A shower valve hangs from the end of a riser pipe, and this nut pulls the two together. Datum is the pipe's sealing face, with the pipe above it.

The pipe has a G1/2 male thread (20.955 mm, pitch 1.814) up to 7.7 mm, and a 22 mm collar starting at 10.5 mm. Below the datum lies a flat washer, squeezed to 1.6 mm, and under it the valve's tail: a flange 18.4 mm across down to -3.1 mm, then a 16 mm shank down to the valve's top face at -4.9 mm. The nut goes onto the tail from the shank's end before the tail is screwed into the valve, and stays captive.

Water at 5 bar pushes the joint apart over the washer's 19.4 mm diameter. The nut is tightened by spanner, is always wet, and is seen beside chromed parts. Quantity: 40,000 a year.

Between collar and valve there are 15.4 mm, and the nut uses 14.4 of them. It is turned and threaded from brass bar, then plated.

An inward lip, 1.6 mm thick with a 16.2 mm hole, passes over the shank and catches the flange by 1.1 mm all round. At 5 bar the joint pushes with 296 mm² x 0.5 = 148 N, which shears the lip's root at only 148 / (π x 19 x 1.6) = 1.5 MPa. Most of its duty is squeezing the washer.

A relief of 21.1 mm behind the thread lets the tool run out. The thread starts at 1.9 mm and so engages for 5.8 mm, about three turns.

The outside is 25 mm round with two milled flats, 23 mm apart and 8.7 mm long, for a spanner. They are the weak spot: over the relief they leave 0.95 mm of wall, so the nut should not be overtightened.

The part in CadQuery (millimetres):

```python
"""Union nut."""

import cadquery as cq

G_D = 20.955
G_CORE = 19
G_UNDERCUT_D, G_UNDERCUT = 21.1, (-1.1, 1.9)  # the nut's thread relief
FLANGE_Z = -3.1
UNION_D, UNION_MOUTH, UNION_END, UNION_FLATS, UNION_FLAT_TOP = 25, 9.7, -4.7, 23, 4
UNION_SHANK = 16


def flats(across, low, high):
    """Two spanner flats, square to x."""
    return (
        cq.Workplane("XY", origin=(0, 0, low))
        .pushPoints([(across, 0), (-across, 0)])
        .rect(across, 2 * across)
        .extrude(high - low)
    )


def lathe_work(outside, inside):
    """A piece between two turned outlines."""
    return cq.Workplane("XZ").polyline(outside + inside[::-1]).close().revolve(360, (0, 0), (0, 1))


def swivel_nut(outside, hole):
    """A G1/2 nut whose lip draws a flange against the washer."""
    mouth, end = outside[0][1], outside[-1][1]
    low, high = G_UNDERCUT
    undercut = cq.Workplane("XY", origin=(0, 0, low)).circle(G_UNDERCUT_D / 2).extrude(high - low)
    return lathe_work(
        outside,
        [
            (G_D / 2, mouth),
            (G_D / 2, 0),
            (G_CORE / 2, 0),
            (G_CORE / 2, FLANGE_Z),
            (hole / 2, FLANGE_Z),
            (hole / 2, end),
        ],
    ).cut(undercut)


def barrel(d, top, end):
    """A plain outline with its upper edge broken."""
    return [(d / 2 - 0.3, top), (d / 2, top - 0.3), (d / 2, end)]


UNION_NUT = barrel(UNION_D, UNION_MOUTH, UNION_END)

nut = swivel_nut(UNION_NUT, UNION_SHANK + 0.2).cut(flats(UNION_FLATS, UNION_END, UNION_FLAT_TOP))

result = nut
```
